- Fixed upper anchor for the gas spring that lifts the inner airlock door of a glove box.
- It stands at right angles on a 304 plate, 60 mm wide and 8 mm thick, inside the chamber.
- The spring works in a plane 78.5 mm from that plate. Its ball stud has an M8 thread 10 mm long, and the ball's centre lies 13 mm above the stud's seat.
- The spring pushes across the anchor with 330 N when the door is open and about 380 N when it is shut, at every opening.
- The open door's rim stops 30 mm from the anchor's axis.
- Surroundings: vacuum to 1 mbar, then argon or nitrogen; solvent vapour and ethanol wipes.
- One per glove box, 150 a year.

This is a short post with a side load at its tip. I turn it from 304 bar and weld it to the plate, which is the same steel. It stays bare, since paint has no place in the clean gas.

The length follows from the spring's plane: 78.5 less the 13 mm of the ball stud gives 65.5 mm. Turning makes the end face square, so the ball stud seats flat.

The load acts at the ball, so the foot sees 380 N x 78.5 mm = 30 N m. At 25 mm diameter that bends the post to 30,000 / 1534 mm³ = 20 MPa, far below 304's yield of about 210. It also gives the weld a run of 79 mm, and leaves about 18 mm between the post and the open door.

The M8 thread is 13 mm deep for the stud's 10 mm, so the stud tightens on its seat and not on the bottom of the hole. The top edge has a 1 mm chamfer.

CAD program (FreeCAD, mm):

```python
"""Inner spring boss."""

import math

import FreeCAD as App
import Part
from FreeCAD import Vector

LENGTH = 1120
WALL = 6  # under full vacuum the panels dish 2 mm at 150 MPa
LOCK_L = 435
LOCK_OUT = 406
SEAT_X = (LENGTH + LOCK_OUT, LENGTH + LOCK_OUT - LOCK_L)  # outer, inner
STUD_L = 56
BAR_PLAY = 0.5
BAR_T = 30
BAR_Z = STUD_L + BAR_PLAY
BAR_TOP = BAR_Z + BAR_T
LEAF_T = 10
SPRING_RISE = 13
SPRING_Z = BAR_TOP - LEAF_T - SPRING_RISE
INNER_BOSS_D, ANCHOR_PLATE = 25, (60, 8, 240)  # the plate spreads the inner spring's load into the wall
INNER_BOSS_X = LENGTH - WALL - ANCHOR_PLATE[1]
INNER_BOSS_L = SPRING_Z - SPRING_RISE + INNER_BOSS_X - SEAT_X[1]
BOSS_THREAD_L = LEAF_T + 3
COARSE = {3: 0.5, 4: 0.7, 5: 0.8, 6: 1, 8: 1.25, 12: 1.75}
TAP_DRILL = {3: 2.5, 5: 4.2, 6: 5, 8: 6.8, 12: 10.2}
DRILL_POINT = 140


def rim(part, d, z):
    """The round edge of this diameter at this height."""
    return [e for e in part.Edges if isinstance(e.Curve, Part.Circle) and abs(2 * e.Curve.Radius - d) < 1e-3 and abs(e.Curve.Center.z - z) < 1e-3]


def turned(*points):
    outline = [Vector(x, 0, z) for x, z in points]
    profile = Part.Face(Part.makePolygon(outline + outline[:1]))
    return profile.revolve(Vector(0, 0, 0), Vector(0, 0, 1), 360)


def drilled(m, deep):
    """Depth of the tap drill under a blind thread."""
    return deep + 1.6 * COARSE[m]


def tapped(m, deep):
    """A blind tapped hole from z = 0 downward, as a cutter."""
    r, floor = TAP_DRILL[m] / 2, -drilled(m, deep)
    return turned((0, 1), (m / 2, 1), (m / 2, -deep), (r, -deep), (r, floor), (0, floor - r / math.tan(math.radians(DRILL_POINT / 2))))


d = INNER_BOSS_D
length = INNER_BOSS_L

boss = Part.makeCylinder(d / 2, length)
boss = boss.makeChamfer(1, rim(boss, d, length))
boss = boss.cut(tapped(8, BOSS_THREAD_L).translated(Vector(0, 0, length)))

result = boss
Part.show(result)
```
